- This is the rotating housing of a hub motor, and it carries the tyre. Datum: middle of the tyre on the wheel's axis, z outward.
- Tyre: bore 184, seated from z −21 to 18, bonded.
- Magnet ring: 163.94 outside, z −9 to 9, bonded. It runs 0.5 from the stator, whose windings reach z ±12.
- Outer bearing: 17 × 30 × 7, z 17 to 24; its outer ring turns under the load and needs a press fit.
- Inner side: a cover closes the housing at z −21, with a 163.94 spigot 3 long and six M4 screws on a 174 circle.
- Outer side: a trim cap at z 21 on three M4 screws, same circle, midway between the six. It leaves 7.5 of depth free within 52 diameter.
- A guide bar must pass along the axis at assembly.
- Load: 340 N radial, 10 N m.
- 400 a year.

A 0.5 air gap leaves little for runout, so tyre seat, magnet bore and bearing seat are turned in one chucking from 6061-T6.

The 164 bore ends in a step at z 9, which sets the magnet ring's depth. It also takes the cover's spigot at the open end, so one diameter centres both. The wall between bore and tyre seat is 10 thick, and M4 threads on the 174 circle keep 3 of metal on each side.

The floor begins at z 17, 5 clear of the windings, and is 4 thick. A 42 hub rises 6 above the outer face to house the bearing, inside the room under the cap. The seat is 29.98 for the press fit. A lip with a 26 bore stops the outer ring and lets the guide bar through.

A flange of 188 at the outer edge keeps the tyre from creeping outward.

The model, in FreeCAD:

```python
"""Rim."""

import math
import FreeCAD as App
import Part
from FreeCAD import Vector

PRESS_FIT = 0.02
SEAT_D = 184
RIM_FLANGE_D = 188
RIM_HALF = 21
RIM_FLANGE_T = 3
MAGNET_D = 164
MAGNET_L = 18
RIM_FLOOR, RIM_PCD, HUB_D, HUB_END = 17, 174, 42, 27
WHEEL_BEARING = (17, 30, 7)  # 6903-2RS C3
WHEEL_SEAT = WHEEL_BEARING[1] - PRESS_FIT  # N7: the outer ring turns under the load
PITCH = {2: 0.4, 3: 0.5, 4: 0.7, 5: 0.8, 6: 1, 10: 1.5}


def circle_of(pcd, count, start=0):
    turns = [math.radians(start + 360 * k / count) for k in range(count)]
    return [(pcd / 2 * math.cos(t), pcd / 2 * math.sin(t)) for t in turns]


RIM_SCREWS, HUB_CAP_SCREWS = circle_of(RIM_PCD, 6), circle_of(RIM_PCD, 3, 30)
RIM_OUTSIDE = ((SEAT_D / 2 - 1, -RIM_HALF), (SEAT_D / 2, 1 - RIM_HALF), (SEAT_D / 2, RIM_HALF - RIM_FLANGE_T), (RIM_FLANGE_D / 2, RIM_HALF - RIM_FLANGE_T),
               (RIM_FLANGE_D / 2, RIM_HALF - 0.5), (RIM_FLANGE_D / 2 - 0.5, RIM_HALF), (HUB_D / 2, RIM_HALF), (HUB_D / 2, HUB_END - 1), (HUB_D / 2 - 1, HUB_END))
RIM_INSIDE = ((MAGNET_D / 2 + 0.8, -RIM_HALF), (MAGNET_D / 2, 0.8 - RIM_HALF), (MAGNET_D / 2, MAGNET_L / 2), (MAGNET_D / 2 - 3, MAGNET_L / 2), (MAGNET_D / 2 - 3, RIM_FLOOR),
              (WHEEL_SEAT / 2 + 0.5, RIM_FLOOR), (WHEEL_SEAT / 2, RIM_FLOOR + 0.5), (WHEEL_SEAT / 2, RIM_FLOOR + WHEEL_BEARING[2]),
              (13, RIM_FLOOR + WHEEL_BEARING[2]), (13, HUB_END))


def holes(shape, d, zs, points):
    low, high = min(zs), max(zs)
    return shape.cut([Part.makeCylinder(d / 2, high - low, Vector(x, y, low)) for x, y in points])


def tapped(shape, d, mouth, depth, points):
    """Blind threads of a depth (negative: down from the mouth), drilled three pitches deeper."""
    shape = holes(shape, d, (mouth, mouth + depth), points)
    return holes(shape, d - PITCH[d], (mouth, mouth + depth + math.copysign(3 * PITCH[d], depth)), points)


def turned(outside, inside):
    """Half the section of a turned piece."""
    points = [Vector(r, 0, z) for r, z in [*outside, *reversed(inside)]]
    return Part.Face(Part.makePolygon(points + points[:1]))


# the hub motor's housing
rim = turned(RIM_OUTSIDE, RIM_INSIDE).revolve(Vector(0, 0, 0), Vector(0, 0, 1), 360)
rim = tapped(rim, 4, -RIM_HALF, 10.5, RIM_SCREWS)
rim = tapped(rim, 4, RIM_HALF, -10.5, HUB_CAP_SCREWS)

result = rim
Part.show(result)
```
